A hand riveter's head turns on its body and has to click into eight equal positions, which this piece provides at 100,000 a year. It lies in a 1.3 mm gap between the two joint faces, 29 mm wide, and a threaded axle of 14 mm passes through it, whose 15.9 mm shoulder clamps it to the head with 0.3 mm left free toward the body. From the body a 4 mm hardened ball presses on it with 13 N at 11.25 mm from the axis, and the head has two opposite blind holes, 2 mm wide and 1.5 mm deep, 10 mm from the axis and midway between click positions, to stop it turning.

The ball rolls over this piece at every turn of the head, so it has to be hard, and the gap leaves it 1 mm of thickness. A stamped washer of hardened C45 fits both.

Eight 3 mm holes catch the 4 mm ball. It sinks 0.68 mm into them, so it rests on the hole's rim and never reaches the head behind. The rim meets it at about 49° from the axis, so turning the head takes roughly 13 N × tan 49° × 11.25 mm = 0.17 Nm before friction.

The outside is 28.5 mm, just inside the joint's width, and leaves 1.5 mm of steel outside the holes, more than the sheet's thickness, as piercing asks. The bore clears the thread by 0.1 mm a side. Two pegs, 1.8 mm across and 0.6 mm high, are half-sheared out of the sheet itself and enter the head's holes, so no separate key is needed.

The part in FreeCAD (millimetres):

```python
"""Index washer."""

import FreeCAD as App
import Part
from FreeCAD import Vector
import math

INDEX_T = 1
AXLE_THREAD = 14
INDEX_D, INDEX_R, INDEX_HOLE, INDEX_COUNT = 28.5, 11.25, 3, 8
PEG_D = 1.8
PEG_H = 0.6
PEG_R = 10
PEG_ANGLE = 22.5


def polar_cylinders(radius, height, z, array_r, start, count):
    cylinders = []
    for i in range(count):
        a = math.radians(start + i * 360 / count)
        pos = Vector(array_r * math.cos(a), array_r * math.sin(a), z)
        cylinders.append(Part.makeCylinder(radius, height, pos))
    return cylinders


washer = Part.makeCylinder(INDEX_D / 2, INDEX_T)
bore = Part.makeCylinder(AXLE_THREAD / 2 + 0.1, INDEX_T)
holes = polar_cylinders(INDEX_HOLE / 2, INDEX_T, 0, INDEX_R, 0, INDEX_COUNT)
washer = washer.cut([bore] + holes)

# half-sheared pegs key it to the head
pegs = polar_cylinders(PEG_D / 2, PEG_H, -PEG_H, PEG_R, PEG_ANGLE, 2)
recesses = polar_cylinders(
    PEG_D / 2 - 0.05, PEG_H, INDEX_T - PEG_H, PEG_R, PEG_ANGLE, 2
)

result = washer.fuse(pegs).cut(recesses).removeSplitter()
Part.show(result)
```
